The bucket hangs by hooks on a top bar, and a lock pin on each side keeps its lower end in. Each lock pin is carried by two plates, one on either side of the bucket's eye. Please design the plate.

Positions are measured back from the top bar, square to the bucket's back, and up along that back:
- top bar, 38.1 mm diameter: 0, 0
- lower bar, 50.8 mm: −24, −390
- rear bar, 50.8 mm: 115, −368
- lock pin, 19.8 mm: 35, −330

The plate holds all three bars. The two inner plates also carry the latch's beam between them, an angle bent from 4.76 mm sheet and welded on at its ends: its top runs from 1 to 125 back at −118, and its front goes down to −270. The bucket's back lies 19.5 mm ahead of the top bar's centre, and its heel rests on the front of the lower bar; the plate itself must not touch the bucket. When the lip is pressed into the ground a lock pin takes 33 kN, shared by its two plates. The tip of the pin that the latch's lever drives directly then stands 0.6 mm out of its outer plate; the other pin, driven through a link, stops 0.5 mm short of its plate's outer face. The last 4 mm of each pin are tapered. There are four per loader, 800 a year.

The bucket must bear on the bars, so the bars have to stand proud of the plate. The front edge therefore runs 10 mm ahead of the top bar's centre, about 9.5 mm clear of the bucket's back. The holes for the top and lower bars break through it.

Their mouths are about 33 and 44 mm, narrower than the bars. Bars go in endwise, cannot drop out forwards, and are then welded.

The plate is 12.7 mm S355, laser-cut. The lock pin bears on the inner plate with 16,500 / (19.8 × 12.7) = 66 MPa. On the outer one less of the pin bears, and least on the side driven through the link: 12.7 − 0.5 − 4 = 8.2 mm, and 16,500 / (19.8 × 8.2) = 102 MPa, still far below the steel's yield of 355 MPa. Its hole is 20.8 mm, so the pin slides in with 1 mm of play and no boring is needed. The hole is masked from paint.

The plate is broad at the bottom, round the two lower bars and the lock pin, and narrows towards the top bar. It stays broad up to about −120, so that the whole end of the latch's beam lands on it.

CAD program (CadQuery, mm):

```python
"""Lock plate, where it sits on the loader: x runs back from the bucket's lip, and z up from the ground.

The brief's datum, the top bar's centre, is at x 698, z 717, and the bucket's back leans 25 degrees forward.
"""

import math
import cadquery as cq


def polar(length, angle):
    return cq.Vector(length * math.cos(math.radians(angle)), length * math.sin(math.radians(angle)))


def slope(a, b):
    return math.degrees(math.atan2(b.y - a.y, b.x - a.x))


MEDIUM = 9.53
HEAVY = 12.7
GAP = 0.3  # round a bar that is welded into a cut hole
TOP_BAR, BACK_SLOPE = cq.Vector(698, 717), 25


def on_back(back, up):
    return TOP_BAR + polar(back, BACK_SLOPE) + polar(up, BACK_SLOPE + 90)


TOP_BAR_D = 38.1  # stock bar, under the 40 mm that Euro hooks are made for, so that they drop on
BAR_D = 50.8
PAD_FACE = -TOP_BAR_D / 2 - 0.5
BACK_FACE = PAD_FACE - MEDIUM
HEEL = on_back(BACK_FACE, -318)
BOTTOM_BAR, REAR_BAR = cq.Vector(HEEL.x + MEDIUM + BAR_D / 2, 353), cq.Vector(958, 432)
EYE_Y = 350
LOCK_GAP = 45  # for an eye, between two lock plates
LOCK_Y = EYE_Y - LOCK_GAP / 2 - HEAVY
LOCK_BACK = 35
LOCK_UP = -330
LOCK_BORE = 20.5
LOCK = on_back(LOCK_BACK, LOCK_UP)


def side_view():
    """The side view, on the middle plane of the lock plate."""
    return cq.Workplane("XZ", origin=(0, -(LOCK_Y + HEAVY / 2), 0))


def belt(*lobes):
    """The outline that runs anticlockwise round (centre, radius) lobes; a negative radius is a hollow."""
    spans = []
    for (p, r), (q, s) in zip(lobes, lobes[1:] + lobes[:1]):
        out = polar(1, slope(p, q) - math.degrees(math.acos((r - s) / (q - p).Length)))
        spans.append((p + out * r, q + out * s))
    start = spans[0][0]
    outline = side_view().moveTo(start.x, start.y)
    for (a, b), (c, _) in zip(spans, spans[1:] + spans[:1]):
        outline = outline.lineTo(b.x, b.y)
        if (c - b).Length > 1e-6:
            outline = outline.tangentArcPoint((c.x, c.y), relative=False)
    return outline.close()


BAR_HOLES = [(TOP_BAR, TOP_BAR_D + GAP), (BOTTOM_BAR, BAR_D + GAP), (REAR_BAR, BAR_D + GAP)]
BAR_LOBES = [(on_back(12, 12), 22), (on_back(-10, -330), 0), (BOTTOM_BAR + cq.Vector(22, -14), 35)]


def make_lock_plate():
    outline = belt(*BAR_LOBES, (REAR_BAR, 42), (on_back(110, -135), 25), (on_back(30, 5), 25))
    plate = outline.extrude(HEAVY / 2, both=True)
    for centre, d in BAR_HOLES + [(LOCK, LOCK_BORE + GAP)]:
        plate = plate.cut(side_view().moveTo(centre.x, centre.y).circle(d / 2).extrude(HEAVY, both=True))
    return plate


result = make_lock_plate()
```
